The rear wheel of a rubber track turns freely on a fixed axle. This hub joins the wheel's plate to its bearings.

- Wheel plate: 15 mm thick, bore 54.3 mm. Its middle plane is the datum.
- Two sealed ball bearings 6005 (25 × 47 × 12), with outer faces 25 mm either side of the datum.
- Their inner rings are clamped against a 26 mm spacer. This clamping must not load the balls.
- The load stands still while the hub turns: up to 6 kN radially, from track pull.
- Seats must be true after the plate has been fixed.
- It runs in mud and water at about 130 rpm.
- We need 600 a year, since each machine has two.

The hub turns under a load that stands still, so the outer rings would creep in a loose seat. Both seats are therefore 46.98 mm, a press fit of 0.02.

One seat is 12 mm deep and the other 12.5. The shoulders then lie 25.5 apart against the spacer's 26, which leaves the second outer ring 0.5 clear of its shoulder. That bearing must be pressed in by both rings at once, with both rings of the first one supported, and only until its inner ring meets the spacer. Clamping the inner rings then leaves the balls free. Driven on to its shoulder, the tight outer ring would squeeze them sideways. Between the seats the bore is 41 mm, which leaves a 3 mm shoulder for each ring.

Outside, a 58 mm collar ends 7.5 mm from the middle. The wheel plate slides over the 54 mm part and rests against it, so it is square and centred for welding.

S355 tube saves boring out a solid bar. The wall over one seat is only 3.5 mm and weld heat would pull it out of round, so the seats are ground after welding and masked from the paint.

The part in OpenSCAD (millimetres):

```openscad
// Idler hub.

$fn = 96;

PRESS = 0.02;  // interference of a bearing's turning ring
SEAT_FLOAT = 0.5;  // the second seat of a pair is this much deeper, so that clamping the inner rings leaves the balls free
IDLER_BEARING = [25, 32, 47, 12];  // 6005-2RS
WHEEL_T = 15;
HUB_D = 54;
HUB_SHOULDER_D = 58;
END_HUB_L = 50;
edge = 0.5;  // chamfer of the outer corners

// Half section of the hub, with a bearing flush at each end.
module hub_section() {
    shoulder = HUB_SHOULDER_D / 2;
    body = HUB_D / 2;
    seat = (IDLER_BEARING[2] - PRESS) / 2;
    bore = (IDLER_BEARING[2] - 6) / 2;

    top = END_HUB_L / 2;
    bottom = -top;
    step = -WHEEL_T / 2;
    lower_seat = bottom + IDLER_BEARING[3];
    upper_seat = top - IDLER_BEARING[3] - SEAT_FLOAT;

    polygon([
        // outside, upwards
        [shoulder - edge, bottom], [shoulder, bottom + edge],
        [shoulder, step - edge], [shoulder - edge, step],
        [body, step],
        [body, top - edge], [body - edge, top],
        // inside, downwards
        [seat + edge, top], [seat, top - edge],
        [seat, upper_seat],
        [bore + edge, upper_seat], [bore, upper_seat - edge],
        [bore, lower_seat + edge], [bore + edge, lower_seat],
        [seat, lower_seat],
        [seat, bottom + edge], [seat + edge, bottom]
    ]);
}

module hub() {
    rotate_extrude() hub_section();
}

hub();
```
